The outer skin of a llama robot's chest joins its round neck to the flat front wall of its body, and hides the foot of the neck's mast.

Datum: the wall's outer face, the middle plane, the ground.
- Above: the neck's sleeve ends in a circle of 93 mm radius at a height of 462, its axis 46 ahead of the wall.
- Behind: a flat cloth closes the chest, with its front face 3 mm off the wall.
- To be covered: a metal plate 120 wide that juts out 101, at heights 413 to 425.
- A loudspeaker sits in the wall at a height of 312 and must be heard.
- Below: a sign's upper edge at 240 must stay free.
- The legs begin 198 to either side.
- Children stroke and pull it; showers.
- It is filled with soft wadding. Five a year.

A round edge above and a flat one behind call for a shape that changes all the way down, so I build it from ellipses. At the top it matches the neck's 93 mm circle. It narrows downward and runs into the wall just above the sign.

At the mast's plate the skin stands about 130 mm off the wall, some 30 mm clear of the metal, so a child's hand meets wadding first. The greatest half width is 94 mm, far from the legs.

The material is short faux fur: it feels like an animal, and its open back cloth lets the voice through better than a coated one would. Four flat gores, cut to pattern and sewn inside out, give the double curve without a mould. The skin is trimmed flat 3 mm off the wall, where it is sewn to the closing cloth, and level at 462 mm, where it meets the neck.

CAD program (build123d, mm):

```python
"""Chest fur. The origin lies on the wall's outer face, in the middle plane, 462 mm above the ground; x points ahead and z up."""

from build123d import *

BOX_L = 780
BACK_Z = 462
FUR = 0.3
TUCK = 6  # the shape runs on by five times this above the neck's seam, before it is trimmed
CLOTH_T = 1
TAPE_T = 2
NECK_X = 436
NECK_RIM = 93
CHEST = [(238, 368, 16, 30), (248, 380, 34, 52), (266, 390, 54, 70), (296, 400, 72, 82),
         (335, 409, 82, 89), (380, 420, 86, 92), (425, 432, 91, 94), (BACK_Z, NECK_X, NECK_RIM, NECK_RIM)]
CHEST_SEAM = TAPE_T + CLOTH_T


def largest(shape):
    return max(shape.solids(), key=lambda solid: solid.volume)


def chest_shape(inset):
    rows = [*CHEST, (BACK_Z + 5 * TUCK + inset, *CHEST[-1][1:])]
    with BuildPart() as shape:
        for z, x, a, b in rows:
            with BuildSketch(Plane((x - BOX_L / 2, 0, z - BACK_Z + inset * (z < 300)), x_dir=(-1, 0, 0), z_dir=(0, 0, 1))):
                Ellipse(a - inset, b - inset)
        loft()
    return shape.part


outside = chest_shape(0)
pad = chest_shape(FUR)
keep = ((CHEST_SEAM, -500, -500), (500, 500, 0))

low, high = map(Vector, keep)
with BuildPart() as fur:
    add(outside)
    add(pad, mode=Mode.SUBTRACT)
    add(Solid.make_box(*(high - low), Plane(low)), mode=Mode.INTERSECT)

result = largest(fur.part)
```
